- Hangs from a ball joint above a finger and holds the loop of tape round it.
- Datum: the ball's axis; y points up, away from the finger.
- Ball: on an M2 screw with a lock nut, at (0, 0).
- Two M1.6 screw tips, which limit the joint's swing, enter plain holes at (-5.3, 2) and (5.3, 2).
- Tape: hook-and-loop, 10 mm wide and 1 mm thick. It passes through the part once, about 9.5 mm below the ball. A first turn of the tape lies between the finger and the part's lower edge.
- Load: 40 N, either pulling on the tape or pressing on the lower edge.
- It lies against skin and is handled by each new user; no sharp corners.
- 7,500 a year.

With three holes and a slot in one plane, this is a job for 3 mm acrylic sheet, laser-cut and then drilled.

The part is 16 mm wide and 21 mm high. The slot, 11.2 x 2.9 mm, leaves the tape 0.6 mm at each edge and enough height to thread it easily. Below it a bridge takes the pull, 3 mm deep in the middle and 1.6 mm at its ends, where the outline is rounded. With 40 N spread over the tape's width, the ends bend with about 41 N mm: 41 / (3 x 1.6² / 6) = 32 MPa, below the 70 at which acrylic breaks.

The lower corners have a 6 mm radius and the upper ones 7 mm, so nothing catches a finger. The upper radius still leaves 1.4 mm of wall beside the 1.7 mm holes for the limit screws. These holes are plain, because the screws only need support there, and a thread in acrylic would crack under side load.

The part in CadQuery (millimetres):

```python
"""Saddle."""

import cadquery as cq

LEVER_T = 3  # thickness of the sheet
M2_CLEAR = 2.2
LIMIT_X, LIMIT_Y = 5.3, 2  # the two screws that limit the joint's swing, from the ball's axis
LIMIT_CLEAR = 1.7
SADDLE_W, SADDLE_TOP, SADDLE_END, SADDLE_R = 16, 7, 14, 6
LOOP_SLOT_AT, LOOP_SLOT = 9.5, (11.2, 2.9)


def limit_holes(way=-1):
    return [(x, way * LIMIT_Y) for x in (-LIMIT_X, LIMIT_X)]


def saddle_blank():
    blank = (
        cq.Workplane("XY")
        .center(0, (SADDLE_TOP - SADDLE_END) / 2)
        .rect(SADDLE_W, SADDLE_TOP + SADDLE_END)
        .extrude(LEVER_T)
        .edges("|Z").edges("<Y").fillet(SADDLE_R)
        .edges("|Z").edges(">Y").fillet(SADDLE_R + 1)
    )
    loop_slot = (
        cq.Workplane("XY")
        .center(0, -LOOP_SLOT_AT)
        .rect(*LOOP_SLOT)
        .extrude(LEVER_T)
        .edges("|Z").fillet(0.6)
    )
    return blank.cut(loop_slot)


saddle = (
    saddle_blank()
    .faces(">Z").workplane(origin=(0, 0, LEVER_T))
    .pushPoints([(0, 0)]).hole(M2_CLEAR)
    .pushPoints(limit_holes(way=1)).hole(LIMIT_CLEAR)
)

result = saddle
```
